- The last piece of a welding robot's arm: tools bolt to it, and it houses a small circuit board.
- Datum: the joint's output face, z toward the tool.
- Joint: spigot of Ø65.96, 9 mm long. Six radial M3 threads at z 4.5, at 30° and every 60°; Ø3 dowel hole at 0°. A 9 mm band covers the screws, flush with Ø78.
- Tool face at z 46, to ISO 9409-1-50-4-M6: four M6 on a 50 mm circle, recess Ø31.5, Ø6 dowel.
- In the recess's centre sits an M10 × 0.75 cable socket.
- Board: Ø54, on three spacers with 8 mm M3 studs on a 42 mm circle.
- Push button Ø12, worked by the hand that guides the arm.
- Payload 5 kg; torque up to 39 N m, when the joint's brake slips; IP54.
- Quantity: 150 a year.

Nearly everything here is round, so the head is turned from 6061 bar and then drilled.

The board needs a room open toward the joint. It is Ø58, which leaves 2 mm round the board and a 10 mm wall outside. Between room and tool face stands a 15 mm floor. That depth keeps the M6 threads blind: 9.5 mm of thread, with the drill's point ending 1 mm short of the room. Dust cannot follow the screws in, and the spacers' M3 threads are blind from the other side.

The central M10 thread lets the cable socket seal the only opening in the recess, which is 6 mm deep.

At the joint end, a Ø66 socket takes the spigot with 0.5 mm left beyond it, so the faces seat. The button's hole is in the side at z 29, where fingers close round the head.

The model, in CadQuery:

```python
"""Tool head."""

import math
import cadquery as cq

FLANGE_REACH = 100


class SMALL:
    barrel, out = 78, 54
    band, band_seat = 9, 75.4
    socket, spigot = 66, 9
    radial_screw, radial_screws, radial_at = 3, 6, 4.5
    dowel = 3


LEAD_IN = 0.5
SOCKET_ROOM = 0.5
SINK = 0.2
SPACER_STUD = 8


class HEAD:  # ISO 9409-1-50-4-M6
    room, floor = 58, 15
    circle, recess, recess_depth = 50, 31.5, 6
    bore, dowel = 10, 6
    pillar_circle = 42
    button, button_z, button_angle = 12, 29, 25


PITCH = {3: 0.5, 6: 1}
TAP_DRILL = {3: 2.5, 6: 5}
CLEARANCE = {3: 3.4}
UP, DOWN = (0, 0, 1), (0, 0, -1)


def polar(d, angle, z=0):
    return (d / 2 * math.cos(math.radians(angle)), d / 2 * math.sin(math.radians(angle)), z)


def spaced(count):
    return [360 / count * (k + 0.5) for k in range(count)]


def drilled(at, along, d, depth, mouth=None):
    """What a drill takes away, with its pointed end; mouth holds the (r, depth) corners of a wider entry."""
    r = d / 2
    corners = [(0, -0.01), *(mouth or [(r, -0.01)]), (r, depth), (0, depth + 0.6 * r)]
    tool = cq.Workplane("XZ").polyline(corners).close().revolve(360, (0, 0, 0), (0, 1, 0))
    return tool.val().moved(cq.Plane(origin=at, normal=along).location)


def tapped(at, along, m, length):
    """A blind thread is drilled three pitches deeper."""
    mouth = [(m / 2, -0.01), (m / 2, length), (TAP_DRILL[m] / 2, length)]
    return drilled(at, along, TAP_DRILL[m], length + 3 * PITCH[m], mouth)


def clear(at, along, m, depth):
    """A screw's clearance hole, countersunk for ISO 10642."""
    r, sink = CLEARANCE[m] / 2, 2.24 * m + 2 * SINK
    return drilled(at, along, CLEARANCE[m], depth, [(sink / 2 + 0.01, -0.01), (r, sink / 2 - r)])


def radial_way(angle):
    """A point on the band's seat, and the way from there to the socket's axis."""
    return polar(SMALL.band_seat, angle, SMALL.radial_at), polar(-2, angle)


HEAD_LENGTH = FLANGE_REACH - SMALL.out
HEAD_FLOOR = HEAD_LENGTH - HEAD.floor
HEAD_PROFILE = [
    (SMALL.socket / 2, 0),
    (SMALL.band_seat / 2, 0),
    (SMALL.band_seat / 2, SMALL.band),
    (SMALL.barrel / 2, SMALL.band),
    (SMALL.barrel / 2, HEAD_LENGTH),
    (HEAD.recess / 2, HEAD_LENGTH),
    (HEAD.recess / 2, HEAD_LENGTH - HEAD.recess_depth),
    (HEAD.bore / 2, HEAD_LENGTH - HEAD.recess_depth),
    (HEAD.bore / 2, HEAD_FLOOR),
    (HEAD.room / 2, HEAD_FLOOR),
    (HEAD.room / 2, SMALL.spigot + SOCKET_ROOM),
    (SMALL.socket / 2, SMALL.spigot + SOCKET_ROOM),
]

# Countersunk screws round the socket; between the screws, one dowel clocks the spigot
SOCKET_WALL = (SMALL.band_seat - SMALL.socket) / 2
SOCKET_HOLES = [clear(*radial_way(a), SMALL.radial_screw, SOCKET_WALL + 0.5) for a in spaced(SMALL.radial_screws)]
SOCKET_HOLES.append(drilled(*radial_way(0), SMALL.dowel, SOCKET_WALL + 0.5))

HEAD_BOLTS = [tapped(polar(HEAD.circle, a, HEAD_LENGTH), DOWN, 6, 9.5) for a in spaced(4)]  # ISO 9409-1-50-4-M6
HEAD_DOWEL = drilled(polar(HEAD.circle, 180, HEAD_LENGTH), DOWN, HEAD.dowel, 7)
HEAD_PILLARS = [tapped(polar(HEAD.pillar_circle, a, HEAD_FLOOR), UP, 3, SPACER_STUD + 1) for a in (0, 120, 240)]
HEAD_BUTTON = drilled(polar(SMALL.barrel, HEAD.button_angle, HEAD.button_z), polar(-2, HEAD.button_angle), HEAD.button, 7.5)
HEAD_HOLES = [*SOCKET_HOLES, *HEAD_BOLTS, HEAD_DOWEL, *HEAD_PILLARS, HEAD_BUTTON]

piece = (
    cq.Workplane("XZ")
    .polyline(HEAD_PROFILE)
    .close()
    .revolve(360, (0, 0, 0), (0, 1, 0))
    .faces(">Z")
    .edges()
    .chamfer(LEAD_IN)
    .faces("<Z")
    .edges(cq.selectors.RadiusNthSelector(0))
    .chamfer(LEAD_IN)
)
for hole in HEAD_HOLES:
    piece = piece.cut(cq.Workplane(obj=hole))

result = piece
```
